A folding arm presses a plastic cone on a patient's abdomen during X-ray imaging. The arm's core is an aluminium bar that must end well outside the rays. This part carries the cone from there on.

Distances are from the arm's hinge.
- The bar is 50 mm wide and 30 mm thick, and ends at 400 mm. Its face has M5 threads on the centre line at 326 and 380 mm.
- The cone's axis is at 570 mm. Its ring has a locating rim of 95.6 mm diameter and an outside diameter of 152 mm, and is glued on.
- The cone is pressed with up to 80 N, toward the bar's face.
- Nothing in the rays may show as an edge of metal, and the middle of the cone must stay open.
- It touches patients, so no sharp edges; it is wiped daily.
- 150 a year.

Plastic throws less shadow than metal, so everything past the bar is ABS, vacuum formed from 4 mm sheet to a wall of about 3 mm. Laid across the rays, this wall takes some 6% of them. The channel's sides stand along the rays, 34 mm deep, and take about half: they show as soft lines, not as an edge of metal. At 150 a year a simple forming tool suits better than an injection mould.

A flat strip would bend too far, so the part is a channel 34 mm deep and 66 mm wide that straddles the bar. At the bar's end the cone's force has a lever of 170 mm, 13.6 Nm. The channel's section carries this at about 8 MPa, low for ABS. The channel's floor then bears on the bar's end, and the farther M5 screw holds it down with up to 13,600 / 74 = 184 N.

Under that screw's head alone, the floor would be too weak. It spans 57 mm between the walls, and the open end is only 16 mm away, so about 39 mm of its length would carry 184 × 57 / 4 = 2,620 Nmm. That is 2,620 / (39 × 3² / 6) = 45 MPa, about where ABS yields. So an aluminium plate of 50 × 80 × 3 mm with rounded edges lies under both screw heads, from 312 to 392 mm. The screws are M5 × 16, and reach 10 mm into the bar. The plate brings the force to within 4 mm of the walls, half to each side, which leaves 92 × 4 / (39 × 3² / 6) = 6 MPa in the floor. It ends short of the bar's end.

Toward the cone the channel widens to a round head of 124 mm, within the ring's outside diameter. A 96 mm hole takes the ring's rim with 0.4 mm of play and leaves the middle open to the rays. The walls have 3° of draft to leave the tool, and the floor's outer edges are rounded to 6 mm for the patient. The end toward the hinge is trimmed open for the bar. Trimming leaves the edges of this end and of the rim square, which would miss the need for no sharp edges, so they are then rounded to 1 mm.

The model, in CadQuery:

```python
"""Arm cover. A channel that carries the cone beyond the end of the metal arm, with 8 MPa in its section there under 80 N."""

import math
import cadquery as cq

CLEAR = {3: 3.4, 4: 4.5, 5: 5.5, 6: 6.6, 8: 9, 10: 11, 12: 13.5}  # ISO 273, medium
SHELL, DRAFT = 3, 3  # wall and draft of the formed covers

HINGE_Y = 570
PRESS_REACH = HINGE_Y  # from the hinge to the cone's axis
PRESS_BAR_Z = (36, PRESS_REACH - 170)
HOLDER_Z, HOLDER_HALF, HOLDER_R, HOLDER_DEEP = 310, 33, 62, 34
HOLDER_HOLES = [(0, HOLDER_Z + 16), (0, PRESS_BAR_Z[1] - 20)]
CONE_PILOT = 96
TRIM_ROUND = 1  # on the trimmed edges, for the patient


def mirrored(half):
    """A whole rounded outline from the corners (x, y, radius) of its right half."""
    points = [(x, y) for x, y, _ in half] + [(-x, y) for x, y, _ in reversed(half)]
    outline = cq.Wire.makePolygon([cq.Vector(x, y, 0) for x, y in points], close=True)
    for x, y, radius in half:
        corners = [v for v in outline.Vertices() if math.hypot(abs(v.X) - x, v.Y - y) < 1e-4]
        outline = outline.fillet2D(radius, corners)
    return outline


def tub(outline, deep, edge, draft, wall=0, past=0):
    """A formed cover's outside, or with wall the room in it: a drafted outline with a rounded floor, from -past up."""
    slope = math.tan(math.radians(draft))
    inset = wall * math.hypot(1, slope) - past * slope
    profile = cq.Workplane("XY", origin=(0, 0, -past)).add(outline.translate(cq.Vector(0, 0, -past))).toPending()
    if inset:
        profile = profile.offset2D(-inset)
    return profile.extrude(deep - wall + past, taper=draft).faces(">Z").edges().fillet(edge - wall)


def arm_cover_body(wall=0, past=0):
    neck, top = PRESS_REACH - HOLDER_R - 12, PRESS_REACH + HOLDER_R
    outline = mirrored([(HOLDER_HALF, HOLDER_Z - 30, 15), (HOLDER_HALF, neck, 30), (HOLDER_R, neck + 42, 50), (HOLDER_R, top, HOLDER_R - 4)])
    return tub(outline, HOLDER_DEEP, 6, DRAFT, wall, past)


cover = (
    arm_cover_body()
    .cut(arm_cover_body(SHELL, 5))
    .cut(cq.Workplane("XY", origin=(0, 0, -1)).box(200, HOLDER_Z, 51, centered=(True, False, False)))
)
cover = cover.faces("<Z or <Y").edges().fillet(TRIM_ROUND)  # the rim and the open end
cover = (
    cover.copyWorkplane(cq.Workplane("XY", origin=(0, 0, HOLDER_DEEP)))
    .pushPoints(HOLDER_HOLES)
    .hole(CLEAR[5])  # an aluminium plate of 50 x 80 x 3 lies under both screw heads
    .pushPoints([(0, PRESS_REACH)])
    .hole(CONE_PILOT)
)

result = cover
```
